Close the rear of a small joint drive, and give the far side of its hinge a hold. Twenty per robot, 60,000 a year.

Datum: output axis and the joint face with the drive's metal case; depth counts outward, x toward the motor.

- Case outline 40 × 22 mm, x = −11 to 29, corners 3 mm.
- Four 2 mm screws at x = −8 and 26, y = ±8 go through to the far cover.
- The motor's rear end, 14.5 mm across at (18.5, −0.9), reaches depth 3.
- The circuit board's rear face is at −5.6. It must be held against supports at (8, ±7) and (−8, 0).
- Plug sockets reach −1.4. The case's long walls are open there from the board to the joint, 10.8 mm wide at x = 1.
- Hinge: an M3 shoulder screw on the output axis, with 5.4 mm of thread after a 0.6 mm neck. Its collar seats at depth 4. It carries about 40 N sideways at depth 8.5.

The hinge screw asks for a strong thread and a stiff seat in a cover only 4 mm deep. Moulded 30% glass-filled nylon gives both at low cost.

The floor is 1.2 mm thick and the walls 1.3 mm. On the axis a 6.2 mm boss rises into the drive, so the M3 thread is 7 mm long and holds all 5.4 mm of the screw. It is tapped after moulding. The collar bears on the cover's outer face, which takes the bending, while the thread only pulls.

Three posts end 0.7 mm short of the board's rear face, and each bears a soft rubber pad, 2.5 mm across and 1 mm thick, to clamp the board without screws. A 0.8 mm board may come 0.08 mm thin or thick. Bare posts that overlap it by 0.04 mm would leave a thin one 0.04 mm loose; the pads stay squeezed by 0.22 to 0.38 mm. They are self-adhesive and stuck on before the cover is fitted. Their rubber is peroxide-cured EPDM, not silicone, whose vapour leaves insulating silica on the motor's brushes. Tongues on the long sides close the case's openings below the plugs, and others inside the wall find the case. A round seat, 14.8 mm across, takes the motor's end and leaves 1 mm of floor.

The case screws' heads are sunk 2 mm, so they lie below the outer face.

CAD program (CadQuery, mm):

```python
"""Back cover. Its posts stand behind the board, opposite the supports in the case, and its tongues close the windows under the plugs.
Z is the output axis and points into the drive: the joint face lies at z = -13 and the outer face at z = -17, so depth is -13 - z."""

import math
import cadquery as cq

RIB = 1.1
PLAY = 0.05
SERVO_NOSE, SERVO_TAIL, SERVO_W, SERVO_CORNER = 11, 29, 22, 3
SERVO_BACK = -17
SERVO_SEAM = -13
MOTOR_FACE = 1
CASE_WALL = 1.3
CASE_DRAFT = 0.6
CASE_SCREWS = [(x, y) for x in (SERVO_CORNER - SERVO_NOSE, SERVO_TAIL - SERVO_CORNER) for y in (SERVO_CORNER - SERVO_W / 2, SERVO_W / 2 - SERVO_CORNER)]
CASE_SCREW_SEAT = -15
STAGES = [(0.3, 7, 46), (0.3, 12, 45), (0.3, 11, 46), (0.3, 14, 57)]  # module, pinion, wheel: 420 to 1, all in steel
LEAD_IN = 0.3
CENTRES = [m * (small + large) / 2 for m, small, large in STAGES]
MAIN_PIN_ANGLE = math.radians(-8)
MOTOR_ANGLE = math.radians(4.5)
MAIN_PIN = (CENTRES[3] * math.cos(MAIN_PIN_ANGLE), CENTRES[3] * math.sin(MAIN_PIN_ANGLE))
MOTOR_AT = (MAIN_PIN[0] + CENTRES[0] * math.cos(MOTOR_ANGLE), MAIN_PIN[1] + CENTRES[0] * math.sin(MOTOR_ANGLE))
MOTOR_L = 17
BRUSH_CAP = (14.5, 3)
MOTOR_END = MOTOR_FACE - MOTOR_L
SERVO_BOARD_Z = -7.4
BOARD_PEGS = [(8, 7), (8, -7)]
POST_W = 2.6
PAD_ROOM = 0.7  # between post and board, for a soft EPDM pad 1 mm thick, which isn't drawn
BOARD_POSTS = [*BOARD_PEGS, (-8, 0)]
SOCKET_X = 1
SOCKET_W = 10.8
SOCKET_LOW = -11.6
AXLE_D = 3
AXLE_COLLAR = (6.2, 5.1, 1.6)
AXLE_BOSS_TOP, BACK_SPIGOTS = -10, ((11, 13.4), (2.6, 4.4))


def peg(at, d, z0, z1, draft=0.0):
    """A round along Z, d across at z0, that narrows toward z1 by the draft; a negative draft widens it."""
    height = abs(z1 - z0)
    base, way = cq.Vector(at[0], at[1], z0), cq.Vector(0, 0, 1 if z1 > z0 else -1)
    if draft:
        end = d / 2 - height * math.tan(math.radians(draft))
        return cq.Workplane(obj=cq.Solid.makeCone(d / 2, end, height, base, way))
    return cq.Workplane(obj=cq.Solid.makeCylinder(d / 2, height, base, way))


def prism(sides, z0, z1, inset=0.0, draft=0.0, radius=0):
    """The oblong (x0, x1, y0, y1), set in by inset, drawn from z0 to z1, narrowing that way by the draft."""
    x0, x1, y0, y1 = sides
    lean = abs(z1 - z0) * math.tan(math.radians(draft))
    ends = []
    for z, less in ((z0, inset), (z1, inset + lean)):
        end = cq.Sketch().rect(x1 - x0 - 2 * less, y1 - y0 - 2 * less)
        if radius:
            end = end.vertices().fillet(radius - less)
        ends.append(end.moved(cq.Location(cq.Vector((x0 + x1) / 2, (y0 + y1) / 2, z))))
    return cq.Workplane("XY").placeSketch(*ends).loft(ruled=True)


def lead_in(at, d, mouth, inward, size=LEAD_IN):
    """The chamfer at the mouth of a bore that runs that way along Z."""
    return peg(at, d + 2 * size, mouth, mouth + inward * (size + 0.4), 45)


def rib(x0, x1, y0, y1, tip, root):
    """A rib or pocket that widens from tip to root."""
    return prism((x0, x1, y0, y1), tip, root, draft=-0.5)


SERVO_OUTLINE = (-SERVO_NOSE, SERVO_TAIL, -SERVO_W / 2, SERVO_W / 2)


def spigots(inset, spans, tip, root, less=0.0):
    """Tongues just inside the wall, that find the next piece of the case: along both sides and the nose."""
    (x0, x1), nose = ((a + less, b - less) for a, b in spans)
    near, far = inset + PLAY, inset + PLAY + RIB
    sides = [rib(x0, x1, *sorted((s * (SERVO_W / 2 - near), s * (SERVO_W / 2 - far))), tip, root) for s in (1, -1)]
    return [*sides, rib(near - SERVO_NOSE, far - SERVO_NOSE, *nose, tip, root)]


floor, tongue = SERVO_BACK + 1.2, (SOCKET_X - SOCKET_W / 2 + 0.2, SOCKET_X + SOCKET_W / 2 - 0.2)

cover = prism(SERVO_OUTLINE, SERVO_SEAM, SERVO_BACK, draft=CASE_DRAFT, radius=SERVO_CORNER)
cover = cover.cut(prism(SERVO_OUTLINE, SERVO_SEAM, floor, CASE_WALL, CASE_DRAFT, SERVO_CORNER))

for at in CASE_SCREWS:
    cover = cover.union(peg(at, 5.7, floor - 0.5, SERVO_SEAM, CASE_DRAFT))
for at in BOARD_POSTS:
    cover = cover.union(peg(at, POST_W, SERVO_BOARD_Z - PAD_ROOM, floor - 0.5, -CASE_DRAFT))
cover = cover.union(peg((0, 0), AXLE_COLLAR[0], AXLE_BOSS_TOP, floor - 0.5, -CASE_DRAFT))

for spigot in [
    *spigots(CASE_WALL, BACK_SPIGOTS, SERVO_SEAM + 1, floor - 0.5),
    *spigots(CASE_WALL / 2, BACK_SPIGOTS, SERVO_SEAM, floor - 0.5, 0.2),
]:
    cover = cover.union(spigot)
for s in (1, -1):
    across = sorted((s * (SERVO_W / 2 - 0.25), s * (SERVO_W / 2 - 1.05)))
    cover = cover.union(prism((*tongue, *across), SOCKET_LOW, SERVO_SEAM, draft=-8))

cover = cover.cut(peg(MOTOR_AT, BRUSH_CAP[0] + 0.3, MOTOR_END, SERVO_SEAM, -CASE_DRAFT))  # seat of the motor's end
cover = cover.cut(peg((0, 0), AXLE_D, SERVO_BACK, 0)).cut(lead_in((0, 0), AXLE_D, SERVO_BACK, 1))
for at in CASE_SCREWS:
    cover = cover.cut(peg(at, 2.2, SERVO_BACK, SERVO_SEAM, -CASE_DRAFT))
    cover = cover.cut(peg(at, 4.1, SERVO_BACK, CASE_SCREW_SEAT))

result = cover
```
